Three folding legs of a mini tripod should stay where they are put, and click in at their first spread of 36 degrees; heavy loads go to a separate stop at a wider spread. From the hub's underside, the legs pivot 1.5 mm up and 7.8 mm from the centre, 120 degrees apart, each on a knuckle 7 mm wide and 2.3 mm in radius, with a flat 2.0 mm from the pivot that faces up at 36 degrees. The hub's roof is 6.1 mm up; over each knuckle it is only the edges of two ribs, each 1.2 mm wide, 3 mm apart between centres. A post 4.3 mm across stands in the middle, and the pockets over the knuckles are 7.4 mm wide and reach 10.3 mm out at their corners. One piece must serve all three legs, 60,000 a year.

A rubber block between roof and knuckles does both jobs: friction holds the leg, and the flat gives the click. Three metal springs would need seats and separate handling, while one star cut from sheet drops in by hand.

Thickness settles it. Over the flat there are 6.1 - 3.5 = 2.6 mm, and over the round 2.3 mm. A 3 mm sheet is therefore squeezed by 0.4 mm when the leg has clicked in and by 0.7 mm as it turns, an eighth against nearly a quarter. That holds under the ribs, which back 2.4 of an arm's 7 mm; beside them the rubber can bulge upward, so it grips less than under a full roof. The leg settles where the squeeze is least. EPDM recovers well from lasting pressure, though some loss of squeeze must be expected.

Each arm is 7 mm wide, the full width of a knuckle, and reaches 9.9 mm out, nearly to the knuckle's far side. A 4.5 mm hole drops over the post and centres the star, and the pockets keep it from turning.

CAD program (build123d, mm):

```python
"""Leg brake. Its lower face lies on z = 0, 3.1 mm over the hub's underside; x points to the knob in the hub's side."""

from math import radians, sin, sqrt, tan
from build123d import *

LEG_ANGLE = 200
CRANK_W = 7
LEG_PIVOT_R = 7.8
KNUCKLE_R = 2.3
BRAKE_T = 3
BRAKE_HOLE = 4.5


def outline(*corners):
    """A face in the XY plane through corners (x, y) or (x, y, radius)."""
    points, turns, edges = [Vector(*c[:2]) for c in corners], [], []
    for k, (corner, p) in enumerate(zip(corners, points)):
        if len(corner) < 3:
            turns.append((p, p))
            continue
        a, b = (points[k - 1] - p).normalized(), (points[(k + 1) % len(points)] - p).normalized()
        half, r = radians(a.get_angle(b)) / 2, abs(corner[2])
        turns.append((p + a * (r / tan(half)), p + b * (r / tan(half))))
        edges.append(Edge.make_three_point_arc(turns[-1][0], p + (a + b).normalized() * (r / sin(half) - r), turns[-1][1]))
    edges += [Edge.make_line(a[1], b[0]) for a, b in zip(turns, turns[1:] + turns[:1]) if (a[1] - b[0]).length > 1e-6]
    return Face(Wire.combine(edges)[0])


def star(half, reach, corner):
    """Three arms, one toward each leg."""
    crotch = half / sqrt(3)
    return outline(*[(*tuple(Vector(x, y).rotate(Axis.Z, LEG_ANGLE + 120 * k))[:2], corner) for k in range(3) for x, y in ((reach, -half), (reach, half), (crotch, half))])


with BuildPart() as brake:  # squeezed by an eighth on a knuckle's flat, and by a quarter on its round
    extrude(star(CRANK_W / 2, LEG_PIVOT_R + KNUCKLE_R - 0.2, 1), amount=BRAKE_T, dir=(0, 0, 1))
    Cylinder(BRAKE_HOLE / 2, 4 * BRAKE_T, mode=Mode.SUBTRACT)

result = brake.part
```
